Under a crawler's aluminium fender, a lamp's lead crosses above the moving track. This part shields it from stones and mud that the track throws up.

Datum: the centre of the slot through which the lead rises; x outboard, y along the track, z up from the fender's flat underside.
- Slot 36 along x, 13 along y.
- The lead, 4 mm thick, comes from the hull's wall at x = -67. Its plug there fills the space as far as x = -47.
- The lead's loose end has a coupler 9.5 mm in diameter, which must be fed through as the fender is fitted.
- The track's cleats pass along y, in both directions, at z = -22.
- Wet, outdoors.
- 20 a year.

What the track carries arrives along y, from either side, so the cover is a shallow trough with a ramp on both sides. At 35 degrees, stones slide off the ramps instead of catching on an upright edge.

Inside it is 11 mm deep, enough for the 9.5 mm coupler, and its floor is 24 mm wide, so the coupler can be steered towards the slot. With 2 mm sheet the outside is 13 mm deep, which leaves 9 mm to the cleats.

It runs from x = -46, just clear of the plug, to x = 22, past the slot's outer end. Both ends are open: the lead enters at one, and water leaves.

Feet 10 mm wide lie flat on the fender for welding. That calls for the same kind of metal, so I take 5052 aluminium, laser cut and bent four times, and coated with the fender.

The part in FreeCAD (millimetres):

```python
"""Lead cover. A trough under the fender, its underside level with the lower edge of the fender's lips; stones ride down its ramps.
z = 0 is the fender's underside, and x = 0 is the cover's middle, 12 inboard of the slot's centre."""

import math
import FreeCAD as App
import Part
from FreeCAD import Vector

FENDER_SHEET = 2
LIP = 15  # height of the lips along the fender's edges, from its top face
COVER_X, COVER_FLOOR, COVER_FOOT, COVER_RAMP = (236, 304), 24, 10, 35  # COVER_X: the cover's two ends, from the crawler's middle, which lies 282 inboard of the slot's centre


def rounded(points, radii):
    """Edges of an open path through the points, with an arc at each inner corner."""
    edges = []
    start = points[0]
    for a, p, b, r in zip(points, points[1:], points[2:], radii):
        back = (a - p).normalize()
        on = (b - p).normalize()
        half_angle = back.getAngle(on) / 2
        run = r / math.tan(half_angle)
        middle = p + (back + on).normalize() * (r / math.sin(half_angle) - r)
        edges.append(Part.LineSegment(start, p + back * run).toShape())
        edges.append(Part.Arc(p + back * run, middle, p + on * run).toShape())
        start = p + on * run
    edges.append(Part.LineSegment(start, points[-1]).toShape())
    return edges


def folded(path, thick, radius):
    """Section of a bent sheet, square to the x axis: one face follows the path of (y, z), and the metal lies to its left."""
    near = [Vector(0, y, z) for y, z in path]
    ways = [(b - a).normalize() for a, b in zip(near, near[1:])]
    lefts = [Vector(0, -w.z, w.y) for w in ways]
    far = [p + (m + n) * (thick / (1 + m.dot(n))) for p, m, n in zip(near, lefts[:1] + lefts, lefts + lefts[-1:])]
    to_left = [v.cross(w).x > 0 for v, w in zip(ways, ways[1:])]
    near_radii = [radius + thick * t for t in to_left]
    far_radii = [radius + thick * (not t) for t in to_left]
    edges = rounded(near, near_radii)
    edges.append(Part.LineSegment(near[-1], far[-1]).toShape())
    edges += rounded(far[::-1], far_radii[::-1])
    edges.append(Part.LineSegment(far[0], near[0]).toShape())
    return Part.Face(Part.Wire(edges))


deep = LIP - 2 * FENDER_SHEET
top = COVER_FLOOR / 2 + deep / math.tan(math.radians(COVER_RAMP))
half = [(top + COVER_FOOT, 0), (top, 0), (COVER_FLOOR / 2, -deep)]
length = COVER_X[1] - COVER_X[0]
section = folded(half + [(-y, z) for y, z in half[::-1]], FENDER_SHEET, FENDER_SHEET)
cover = section.translated(Vector(-length / 2, 0, 0)).extrude(Vector(length, 0, 0))

result = cover
Part.show(result)
```
